Please design the cover of the right front lamp on a palm-sized toy tank. It lies in a recess of the white nose, 0.6 mm deep, whose floor follows the nose's curve.

The datum is the axis of the 3 mm LED behind it, which shines through a 3.05 mm hole in the recess floor. Measured outward from the tank's middle and upward, the recess runs in a smooth curve through (−7.8, −2.5), (−5.9, 0.7), (−2.1, 2.5), (2.9, 3.3) and (7.6, 3.4). Straight edges then lead to (6.2, −2.7) and back to the start. Its corners have a radius of 0.4 mm.

The cover must look amber, lit or unlit, and survive bumps into furniture. It may stand up to 1 mm out of the nose. We need 100,000 a year.

The cover has to pass light and take knocks, so I choose amber polycarbonate, injection moulded and glued into the recess.

A plate flush with the nose would be only 0.6 mm thick over a length of 15 mm, which is hard to fill. I let it stand 0.5 mm proud, which gives 1.1 mm and stays within the room allowed. The price is an edge that can catch.

Back and front both follow the nose's curve, so the wall is even and the back lies flat on the recess floor. The outline is the recess at 98.5% of its size. That leaves about 0.1 mm at each end and 0.05 mm above and below. The edges run straight fore and aft, so the plate slides into the recess and leaves its mould in the same direction.

The model, in CadQuery:

```python
"""Right headlight, in its place on the tank: the nose points to -y, the tank's right is -x, and z = 0 is the ground. The LED's axis, the brief's datum, runs along y at x = -19.6, z = 26.5. The outline is drawn on the left side and mirrored."""

import math
import cadquery as cq

HALF_W = 29.7
SEAM_Z = 20
EDGE_R = 5
SIDE_DRAFT = 2
NOSE_Y, TAIL_Y = -60, 58.2
ROOF = [(NOSE_Y, SEAM_Z), (-59.2, 25), (-56.6, 30.3), (-52, 35.2), (-45, 39.2), (-34, 42), (-19, 43.2), (-2, 42.6), (15, 40.8), (31, 38.3), (43, 35.8), (51, 33.6), (55.6, 30.6), (57.7, 25.5), (TAIL_Y, SEAM_Z)]
NOSE_SAG, TAIL_SAG, ROOF_SAG = 2.8, 1.4, 0.7  # how far each face falls back at the sides
TRIM_DEEP, TRIM_PROUD, TRIM_FIT = 0.6, 0.5, 0.985  # the plates stand proud of the hull to have a wall that fills
HEADLIGHT = [(11.8, 24), (13.7, 27.2), (17.5, 29), (22.5, 29.8), (27.2, 29.9), (25.8, 23.8)]
CORNER_R = 0.4


def slope(degrees):
    return math.tan(math.radians(degrees))


def hull_section(x, inset):
    """The side outline of the upper half of the hull at x, set in by inset, on a plane that leans with the sides' draft."""
    points, u = [], (x / HALF_W) ** 2
    for k, (y, z) in enumerate(ROOF):
        before, after = ROOF[max(k - 1, 0)], ROOF[min(k + 1, len(ROOF) - 1)]
        way = cq.Vector(0, after[0] - before[0], after[1] - before[1]).normalized()
        ny, nz = (math.copysign(1, y), 0) if z == SEAM_Z else (-way.z, way.y)
        y += u * (NOSE_SAG * (y / NOSE_Y) ** 4 if y < 0 else -TAIL_SAG * (y / TAIL_Y) ** 4) - inset * ny
        z += -u * ROOF_SAG * nz - inset * nz
        points.append(cq.Vector(x * (1 - abs(z - SEAM_Z) * slope(SIDE_DRAFT) / HALF_W), y, z))
    steps = [0]
    for a, b in zip(ROOF, ROOF[1:]):
        steps.append(steps[-1] + math.dist(a, b))
    # nose and tail leave the seam with their draft
    ends = [cq.Vector(-way * x * slope(SIDE_DRAFT) / HALF_W, slope(2 * SIDE_DRAFT), way).normalized() for way in (1, -1)]
    roof = cq.Edge.makeSpline(points, tangents=ends, parameters=steps, scale=False)
    return cq.Wire.assembleEdges([roof, cq.Edge.makeLine(points[-1], points[0])])


def hull(inset):
    """The hull above the seam, less a skin of inset: a crowned middle and the rounded left edge."""
    flat, r = HALF_W - EDGE_R, EDGE_R - inset
    turns = [math.radians(a) for a in (0, 21, 42, 63, 84)]
    middle = cq.Solid.makeLoft([hull_section(x, inset) for x in (-flat, 0, flat)])
    edge = cq.Solid.makeLoft([hull_section(flat + r * math.sin(t) / math.sin(turns[-1]), EDGE_R - r * math.cos(t)) for t in turns])
    return cq.Workplane(obj=middle).union(cq.Workplane(obj=edge))


def corner_arc(curve, end, a, b):
    """The arc that rounds the corner between an end of the curve and the line a-b, both drawn clockwise.

    Returns the curve's parameter where the arc begins, and the arc's three points from the curve to the line."""
    a, b = cq.Vector(*a), cq.Vector(*b)
    way = (b - a).normalized()
    inward = cq.Vector(way.y, -way.x)
    near, far = curve.paramAt(end), curve.paramAt(0.5)
    for _ in range(50):
        u = (near + far) / 2
        start = curve.positionAt(u, mode="parameter")
        tangent = curve.tangentAt(u, mode="parameter")
        center = start + cq.Vector(tangent.y, -tangent.x) * CORNER_R
        if (center - a).dot(inward) < CORNER_R:
            near = u
        else:
            far = u
    foot = center - inward * CORNER_R
    middle = center + (start + foot - center * 2).normalized() * CORNER_R
    return u, (start, middle, foot)


def trim_prism(size):
    """The lamp's outline, drawn through the nose and scaled by size about its middle."""
    brow = cq.Edge.makeSpline([cq.Vector(*p) for p in HEADLIGHT[:5]])
    u0, inner = corner_arc(brow, 0, HEADLIGHT[5], HEADLIGHT[0])
    u1, outer = corner_arc(brow, 1, HEADLIGHT[4], HEADLIGHT[5])
    outline = (
        cq.Sketch()
        .edge(brow.trim(u0, u1))
        .arc(*outer)
        .segment(outer[2], cq.Vector(*HEADLIGHT[5]))
        .segment(cq.Vector(*HEADLIGHT[5]), inner[2])
        .arc(*reversed(inner))
        .assemble()
        .vertices("<Y")
        .fillet(CORNER_R)
    )
    prism = cq.Workplane("XZ", origin=(0, -49, 0)).placeSketch(outline).extrude(21).solids().val()
    center = prism.Center()
    return cq.Workplane(obj=prism.translate(center * -1).scale(size).translate(center))


# A curved plate that fills its recess in the nose
result = (
    trim_prism(TRIM_FIT)
    .intersect(hull(-TRIM_PROUD))
    .cut(hull(TRIM_DEEP))
    .mirror("YZ")
)
```
